- Keeps a group of hospital screens upright while their boom is raised or lowered by hand, from 18° down to 8° up.
- It lies parallel to the boom and 45 above the boom's pins, which are 990 apart.
- At each end a bronze bush, 20 outside and 20 long, is pressed in and turns on a fixed pin.
- Room: inside the boom's tube, 92 wide, shared with screen cables that pass on both sides. At the ceiling end a plate lies 27 above the link's pin, at every tilt, and reaches 54 each way from it along the boom.
- Load: up to 3 kN, pull or push, when somebody leans on the screens.
- Dry, enclosed, 200 a year.

The length between the holes matters most. It works on a lever of only 45, so 1 mm of error tilts the screens by 1.3°. I therefore ream both 20 mm seats in one jig, 990 apart.

For the rest a sawn flat bar of S235 will do, 20 wide and 30 high. The width equals the bush's length and leaves 36 at each side in the tube for cables. The height leaves 5 of steel above and below each bush: 3 kN on 2 x 5 x 20 mm² is 15 MPa. Buckling is far off, at some 40 kN even the weak way.

The bar ends 20 beyond each pin. At 18° down its corner rises to 20.1 above the pin and passes the plate, 27 above, by 6.9. The tightest spot comes at 8° up, where the bar's top lies 4 under the plate's edge, 54 from the pin. So the ends need no rounding and stay straight saw cuts. Powder coating covers it outside the seats.

As the boom tilts, the link slides some 20 along the cables, and sharp edges would chafe them. All its outer edges are therefore broken by 1 before coating.

CAD program (FreeCAD, mm):

```python
"""Level link. It keeps the screens upright as the beam tilts.

z counts from the room's floor: the boom's pins lie at z = 2330, the ceiling end's at x = 0.
"""

import FreeCAD as App
import Part
from FreeCAD import Vector

BOOM_RING_WIDTH = 25  # RU148
BOOM_L = 990
TROLLEY_Z = (2590, 2690)
TROLLEY_T = 12
RING_SINK = 1
STEM_L = 140
KNUCKLE_T = 12
KNUCKLE_H = 72
LINK_RISE = 45
LINK_BAR = (20, 30)
BUSH_D = 20
STEM_Z = KNUCKLE_H + KNUCKLE_T
BOOM_DROP = BOOM_RING_WIDTH - RING_SINK + STEM_L + STEM_Z
BOOM_Z = TROLLEY_Z[0] - TROLLEY_T - BOOM_DROP
Y = Vector(0, 1, 0)


def bore(x, z, d, depth):
    """A round cutter across the boom, 1 mm longer than the depth at each end."""
    return Part.makeCylinder(d / 2, depth + 2, Vector(x, -depth / 2 - 1, BOOM_Z + z), Y)


width, height = LINK_BAR
link = Part.makeBox(
    BOOM_L + 2 * BUSH_D,
    width,
    height,
    Vector(-BUSH_D, -width / 2, BOOM_Z + LINK_RISE - height / 2),
)
link = link.makeChamfer(1, link.Edges)  # the link slides along the screens' cables
link = link.cut([bore(x, LINK_RISE, BUSH_D, width) for x in (0, BOOM_L)])

result = link
Part.show(result)
```
